The bucket ladder of a digging robot slides 100 mm down its own line between two sheet cheeks. A guide inside each cheek carries it; both are the same piece.

Positions are given as (distance up the ladder's line from its foot axle when raised, distance forward of that line), in mm.

- Ladder: round shoes, 15.7 in diameter, at (250, 0) and (510, 0) when raised. The lower presses across its path with up to 850 N.
- Cheek: holes for M5 screws at (150, ±16.5) and (510, ±16.5); notches for 6 mm dowels at (205, 16.5) and (455, 16.5).
- Cross tie: 10 mm spigot at (275, 0).
- Depth actuator: held by an M6 screw at (330, 24), pushing 650 N; it has end switches.
- Cable clips: M4 at (420, ±15) and (490, ±15).
- Depth available: 10.4 mm.
- Dusty. Two a year.

Everything lies in one plane, so the guide is a flat plate, milled from 9.5 mm 6061. That leaves 0.9 mm of the available depth for a shim.

Each shoe gets its own slot, 16 mm wide for 0.3 mm of play. The slots allow 104 mm of travel, 2 more at each end than the ladder needs, so the actuator's switches trip first.

A bar 48 mm wide leaves 16 mm of metal on either side of a slot. As a beam held at both ends over 104 mm, that strip sees 850 x 104 / 8 = 11 N m, or 29 MPa where the dowel hole pierces it.

The actuator's screw falls on the bar's edge, so an ear reaches out to 38 mm and puts 11 mm of metal outside the hole. There is a further slot, 90 x 22 mm, between the two tracks. All features go right through, so the same piece fits either cheek. Dowel holes are reamed to 5.98 mm for a press fit.

The model, in CadQuery:

```python
"""Depth guide."""

import cadquery as cq

SIDES = (-1, 1)
PLATE = 9.53
LEAD = 0.5
SHOES_AT = (250, 510)
DEPTH = 100
GUIDE_TIE_AT = 275
GUIDE_TIE_SPIGOT = (10, 9)
STUD_HIGH = 330
STUD_OFF = 24
GUIDE_SCREWS = [(a, n) for a in (SHOES_AT[0] - DEPTH, SHOES_AT[1]) for n in (-16.5, 16.5)]
GUIDE_DOWELS = ((205, 16.5), (455, 16.5))
DOWEL_HOLE = 5.98
GUIDE_CLIPS = (490, 420)
CLIP_OFF = 15
CLIP_HOLES = [(a, s * CLIP_OFF) for a in GUIDE_CLIPS for s in SIDES]

lug = cq.Workplane("XY").center(STUD_HIGH, STUD_OFF).rect(30, 28).extrude(PLATE)
bar = (
    cq.Workplane("XY")
    .center(STUD_HIGH, 0)
    .rect(410, 48)
    .extrude(PLATE)
    .union(lug)
    .edges("|Z")
    .fillet(6)
    .faces("<Z or >Z")
    .edges()
    .chamfer(LEAD)
)

result = (
    bar.faces(">Z")
    .workplane(origin=(0, 0, 0))
    .pushPoints([(a - DEPTH / 2, 0) for a in SHOES_AT])
    .slot2D(DEPTH + 4 + 16, 16)  # the actuators' end switches trip first
    .cutThruAll()
    .pushPoints([(STUD_HIGH + 10, -2)])
    .slot2D(90, 22)
    .cutThruAll()
    .pushPoints(GUIDE_DOWELS)
    .hole(DOWEL_HOLE)
    .pushPoints([(GUIDE_TIE_AT, 0)])
    .hole(GUIDE_TIE_SPIGOT[0] + 0.2)
    .pushPoints(CLIP_HOLES)
    .hole(4)  # M4
    .pushPoints(GUIDE_SCREWS)
    .hole(5)  # M5
    .pushPoints([(STUD_HIGH, STUD_OFF)])
    .hole(6)  # M6
)
```
